Behind a servo motor's housing, this part carries the rear bearing, the encoder and the cable connector; stations run rearward from the joint face. The housing offers a 54.5 H7 bore with its first 5 mm free, four M3 screws reaching 6.9 mm past the joint at x ±26.5, y ±17, and a 3 mm pin at radius 30.5, 60 degrees from x; the 26 mm bearing lies from -2 to 6 mm and floats against springs that need 1.7 mm and push with 80 N, the 37 mm encoder seats at 10 mm on a 20 mm pilot with M2.5 screws at x ±16, and a plug and its socket, 13.4 mm wide, pass at y 16.9 to 23.2. The connector's 23 mm square foot is centred at 12 mm, with M2.5 × 8 screws at ±8.5 and a 14.9 mm pilot for the leads, and a 52 mm cover spigot with four M3 screws on a 60 mm circle closes the rear at 26 mm; radial load is 88 N, an earth point is needed, splashes must stay out, and we build 12,000 a year.

One outline serves the whole 26 mm length, so I saw the part from a 6063-T6 extrusion that already has the 15 × 8 mm window for the plug. Spigot, bearing pocket and encoder pilot are turned in one chucking, because the encoder relies on the bearing's centre.

The bearing pocket ends at 7.7 mm, which leaves the springs their 1.7 mm. Behind the encoder's seat a 52 mm chamber houses the encoder and its leads, and its mouth takes the cover's spigot.

The connector's pad stands 34.5 mm above the axis, 5 mm higher than the 29.5 mm sides. The foot screws' holes, 8.5 mm deep plus the drill point, then stay blind by about 0.8 mm; at the height of the sides they would break into the sealed chamber. A 15 mm bore leads from the pad into the chamber. An M3 thread in the chamber's floor takes the earth lug.

The model, in FreeCAD:

```python
"""Rear shield."""

import math

import FreeCAD as App
import Part
from FreeCAD import Vector

BODY_LENGTH = 85.5
BODY_WIDTH = 59
CORNER_CIRCLE = 69  # rounds the lower corners
CASE_SCREW_X, CASE_SCREW_Y = 26.5, 17
M3_CORE = 2.5
M25_CORE = 2.05
SPIGOT_PLAY = 0.01
SPIGOT_LENGTH = 5
LEAD_IN, LEAD_IN_LENGTH = 0.4, 1  # at the chamber's mouth, which the cover's O-ring passes
CHAMFER = 0.5
EDGE_BREAK = 0.3
SEAL_DEPTH = 1.2
SEAL_WIDTH = 2
SEAL_LAND = 1.5
DOWEL_R = 30.5
DOWEL_ANGLE = 60
DOWEL_DEEP = 4
DOWEL_D = 3
FLANGE_THICK = 6.5
REAR_BEARING = (10, 26, 8, 15.1)  # 6000-2RS C3
WAVE_T = 0.3
WAVE_HIGH = 1.4
WAVE_COUNT = 2
HOUSING_LENGTH = 50
FRONT_REGISTER, REAR_REGISTER = 52, 54.5
SHIELD_LENGTH, PAD_HEIGHT = 26, 34.5
SHIELD_RECESS_D, SHIELD_RECESS_DEEP = 49, 3
CHAMBER_D, CHAMBER_FLOOR = FRONT_REGISTER, 10
WINDOW_WIDE, WINDOW_HIGH, WINDOW_AT, WINDOW_CORNER = 15, 8, 20, 1.2  # for the stator's header and plug
LEAD_BORE, LEAD_BORE_DEEP = 15, 13.5  # both plugs and the earth lug pass through it
CASE_TAP, M3_TAP, M25_TAP, TAP_RUNOUT = 8.5, 7, 6.5, 2  # thread depths, and the drill's lead
EARTH_R = 22
EARTH_ANGLE = 155
COVER_SCREW_CIRCLE = 60
ENCODER_PILOT = 20
ENCODER_SCREW_R = 16
SWIVEL_AT = BODY_LENGTH - 17
FOOT_SCREW_AT = 8.5
SHIELD_AT = FLANGE_THICK + HOUSING_LENGTH
REAR_BEARING_AT = SHIELD_AT - SPIGOT_LENGTH + SHIELD_RECESS_DEEP
REAR_BEARING_END = REAR_BEARING_AT + REAR_BEARING[2]
WAVE_ROOM = WAVE_HIGH + (WAVE_COUNT - 1) * WAVE_T
CASE_SCREWS = [(sx * CASE_SCREW_X, sy * CASE_SCREW_Y) for sx, sy in ((1, 1), (-1, 1), (-1, -1), (1, -1))]
FOOT_SCREWS = [(sx * FOOT_SCREW_AT, sy * FOOT_SCREW_AT) for sx, sy in ((1, 1), (-1, 1), (-1, -1), (1, -1))]
ENCODER_SCREWS = [(ENCODER_SCREW_R, 0), (-ENCODER_SCREW_R, 0)]
X_AXIS, Y_AXIS, Z_AXIS = Vector(1, 0, 0), Vector(0, 1, 0), Vector(0, 0, 1)


def tan(degrees):
    return math.tan(math.radians(degrees))


def polar(radius, degrees):
    return radius * math.cos(math.radians(degrees)), radius * math.sin(math.radians(degrees))


COVER_SCREWS = [polar(COVER_SCREW_CIRCLE / 2, 45 + 90 * k) for k in range(4)]
EARTH_SCREW = polar(EARTH_R, EARTH_ANGLE)
DOWEL = polar(DOWEL_R, DOWEL_ANGLE)


def half_section(points):
    """The half section of a round piece through points (diameter, z)."""
    corners = [Vector(d / 2, 0, z) for d, z in points]
    return Part.Face(Part.makePolygon(corners + corners[:1]))


def turned(section):
    return section.revolve(Vector(0, 0, 0), Z_AXIS, 360)


def drilled(core, depth, thread, tap):
    """The half section of a blind tapped hole that enters at z = 0 toward -z."""
    return half_section([(0, 0), (thread, 0), (thread, -tap), (core, -tap), (core, -depth), (0, -depth - core / 2 / tan(59))])


def spigot(bore, root, way, play=SPIGOT_PLAY):
    """(diameter, z) along a spigot with its O-ring groove, from its root on a face to its tip."""
    d, floor = bore - play, bore - 2 * SEAL_DEPTH
    steps = [(d, 0), (d, SEAL_LAND), (floor, SEAL_LAND), (floor, SEAL_LAND + SEAL_WIDTH), (d, SEAL_LAND + SEAL_WIDTH),
             (d, SPIGOT_LENGTH - CHAMFER), (d - 2 * EDGE_BREAK, SPIGOT_LENGTH)]
    return [(dia, root + way * z) for dia, z in steps]


def tapped_hole(thread, tap):
    return turned(drilled({3: M3_CORE, 2.5: M25_CORE}[thread], tap + TAP_RUNOUT, thread, tap))


def dowel_hole():
    return turned(half_section([(0, 0), (DOWEL_D, 0), (DOWEL_D, -DOWEL_DEEP), (0, -DOWEL_DEEP - DOWEL_D / 2 / tan(70))]))


def shield_block():
    half = BODY_WIDTH / 2
    block = Part.makeCylinder(CORNER_CIRCLE / 2, SHIELD_LENGTH)
    block = block.common(Part.makeBox(BODY_WIDTH, BODY_WIDTH, SHIELD_LENGTH, Vector(-half, -half, 0)))
    block = block.fuse(Part.makeBox(BODY_WIDTH, PAD_HEIGHT, SHIELD_LENGTH, Vector(-half, 0, 0))).removeSplitter()
    corners = [e for e in block.Edges
               if e.CenterOfMass.y > PAD_HEIGHT - 0.01 and abs(e.CenterOfMass.z - SHIELD_LENGTH / 2) < 0.01]
    return block.makeFillet(0.5, corners)


def plug_window():
    window = Part.makeBox(WINDOW_WIDE, WINDOW_HIGH, 2 * SHIELD_LENGTH,
                          Vector(-WINDOW_WIDE / 2, WINDOW_AT - WINDOW_HIGH / 2, -SHIELD_LENGTH))
    return window.makeFillet(WINDOW_CORNER, [e for e in window.Edges if abs(e.CenterOfMass.z) < 0.01])


SHIELD_RECESS_FLOOR, SHIELD_POCKET_FLOOR = SHIELD_RECESS_DEEP - SPIGOT_LENGTH, REAR_BEARING_END + WAVE_ROOM - SHIELD_AT
SHIELD_FRONT_BORE = [(SHIELD_RECESS_D, -SPIGOT_LENGTH), (SHIELD_RECESS_D, SHIELD_RECESS_FLOOR), (REAR_BEARING[1] + 2 * CHAMFER, SHIELD_RECESS_FLOOR),
                     (REAR_BEARING[1], SHIELD_RECESS_FLOOR + CHAMFER), (REAR_BEARING[1], SHIELD_POCKET_FLOOR), (ENCODER_PILOT, SHIELD_POCKET_FLOOR)]
SHIELD_REAR_BORE = [(CHAMBER_D + 2 * LEAD_IN, SHIELD_LENGTH), (CHAMBER_D, SHIELD_LENGTH - LEAD_IN_LENGTH), (CHAMBER_D, CHAMBER_FLOOR),
                    (ENCODER_PILOT + 2 * EDGE_BREAK, CHAMBER_FLOOR), (ENCODER_PILOT, CHAMBER_FLOOR - EDGE_BREAK)]
PAD = Vector(0, PAD_HEIGHT, SWIVEL_AT - SHIELD_AT)

m3_long, m3, m25, for_dowel = tapped_hole(3, CASE_TAP), tapped_hole(3, M3_TAP), tapped_hole(2.5, M25_TAP), dowel_hole()

shield = shield_block()
shield = shield.fuse(turned(half_section([(0, 0), *spigot(REAR_REGISTER, 0, -1), (0, -SPIGOT_LENGTH)]))).removeSplitter()
shield = shield.cut(turned(half_section([(0, -SPIGOT_LENGTH), *SHIELD_FRONT_BORE, *SHIELD_REAR_BORE[::-1], (0, SHIELD_LENGTH)])))
shield = shield.cut(plug_window())

# holes in the front face enter toward +z
from_front = App.Placement(Vector(0, 0, 0), App.Rotation(X_AXIS, 180)).toMatrix()
case_hole = m3_long.transformed(from_front)
holes = [case_hole.translated(Vector(x, y, 0)) for x, y in CASE_SCREWS]
holes.append(for_dowel.transformed(from_front).translated(Vector(*DOWEL, 0)))
holes += [m3.translated(Vector(x, y, SHIELD_LENGTH)) for x, y in COVER_SCREWS]
holes.append(m3.translated(Vector(*EARTH_SCREW, CHAMBER_FLOOR)))
holes += [m25.translated(Vector(x, y, CHAMBER_FLOOR)) for x, y in ENCODER_SCREWS]

# holes in the pad enter toward -y
shield = shield.cut(Part.makeCylinder(LEAD_BORE / 2, LEAD_BORE_DEEP, PAD - Y_AXIS * LEAD_BORE_DEEP, Y_AXIS))
shield = shield.cut(Part.makeCone(LEAD_BORE / 2, LEAD_BORE / 2 + CHAMFER, CHAMFER, PAD - Y_AXIS * CHAMFER, Y_AXIS))
foot_hole = m25.transformed(App.Placement(PAD, App.Rotation(X_AXIS, -90)).toMatrix())
holes += [foot_hole.translated(Vector(x, 0, z)) for x, z in FOOT_SCREWS]

for hole in holes:
    shield = shield.cut(hole)

result = shield.removeSplitter()
Part.show(result)
```
